The right flank of our tabletop lunar truck needs a dummy equipment locker with a visible door and catches. It carries nothing and sees only handling.

Datum: the lower rear corner of the locker's back. The body's wall is flat to at least 10 mm up, and to 16.5 mm up from 5 to 22 mm forward, with a ledge 1.5 mm wide at its foot to stand on. A key on the wall is 4 mm wide, 10 mm high and 1.25 mm proud, centred 12 mm forward, with its foot on the ledge. A bed wall ends 0.25 mm behind the datum. From 22 mm forward a cab step sticks out 3 mm and reaches 5.5 mm up. A moving track passes 6.25 mm below the datum. Stay within 20 mm of the wall and 36 mm of length.

Quantity: ten a year, for dry indoor use.

Printing the locker on its back puts the door and catches uppermost, where they come out cleanest, and gives a flat face for glue. PLA is enough for a piece with no load.

Two overlapping shapes make the form. The door is 17.25 mm long, with a foot that runs on to 21.5 mm, 16.5 mm high and 8 mm deep, and stands on the ledge. The box behind it is 7.25 mm deep, so the door stands 0.75 mm proud and throws a shadow. The box runs forward to 26.25 mm, but its underside is 5.75 mm up, which clears the cab step by 0.25 mm. A groove 0.75 mm wide marks the door's edge, and three 1.5 mm catches stand beside it.

A slot 4.5 mm wide, 1.5 mm deep and 10.25 mm high drops over the wall's key. It sets the position along the wall while the glue cures.

The model, in build123d:

```python
"""Right locker. The origin is at the lower rear corner of its back."""

from build123d import *

PLAY = 0.25  # between printed pieces that nest
RELIEF = 0.4
LOCKER_DEPTH = 8
LOCKER_INSET = 0.75
LOCKER_DOOR = [(3, 0), (21.5, 0), (21.5, 3.25), (17.25, 3.25), (17.25, 16.5), (0, 16.5), (0, 3.25), (2.75, 2)]
LOCKER_BOX = [(6.75, 5.75), (22, 5.75), (25, 6.5), (26.25, 9.25), (24.75, 10.75), (24.75, 18.5), (6.75, 18.5)]
LOCKER_SEAM, LOCKER_LATCH_X, LOCKER_LATCH_Z, LOCKER_LATCH_D = (17.25, 18), 22.25, (11.75, 13.9, 16), 1.5
LOCKER_KEY_X, LOCKER_KEY_W, LOCKER_KEY_T, LOCKER_KEY_H = 12, 4, 1.25, 10


def around(middle, size):
    return middle - size / 2, middle + size / 2


def block(x, y, z, mode=Mode.ADD):
    """A box between three spans."""
    with Locations((sum(x) / 2, sum(y) / 2, sum(z) / 2)):
        Box(*(abs(b - a) for a, b in (x, y, z)), mode=mode)


def rounds_across(places, d, y, mode=Mode.ADD):
    """Bosses, or holes, along Y at places (x, z)."""
    with Locations(*[(x, sum(y) / 2, z) for x, z in places]):
        Cylinder(d / 2, abs(y[1] - y[0]), rotation=(90, 0, 0), mode=mode)


def outline(plane, points):
    with BuildSketch(plane) as sketch:
        with BuildLine():
            Polyline(*points, close=True)
        make_face()
    return sketch.sketch


def across(points, y, mode=Mode.ADD):
    """A side view (x, z), extruded over a span of Y."""
    extrude(outline(Plane.XZ.offset(-min(y)), points), abs(y[1] - y[0]), dir=(0, 1, 0), mode=mode)


box_face = LOCKER_INSET - LOCKER_DEPTH
with BuildPart() as locker:
    across(LOCKER_DOOR, (-LOCKER_DEPTH, 0))
    across(LOCKER_BOX, (box_face, 0))
    block(LOCKER_SEAM, (box_face, box_face + LOCKER_INSET), (LOCKER_DOOR[3][1], LOCKER_DOOR[4][1]), Mode.SUBTRACT)
    rounds_across([(LOCKER_LATCH_X, z) for z in LOCKER_LATCH_Z], LOCKER_LATCH_D, (box_face - RELIEF, box_face))
    block(around(LOCKER_KEY_X, LOCKER_KEY_W + 2 * PLAY), (-LOCKER_KEY_T - PLAY, 0), (0, LOCKER_KEY_H + PLAY), Mode.SUBTRACT)

result = locker.part
```
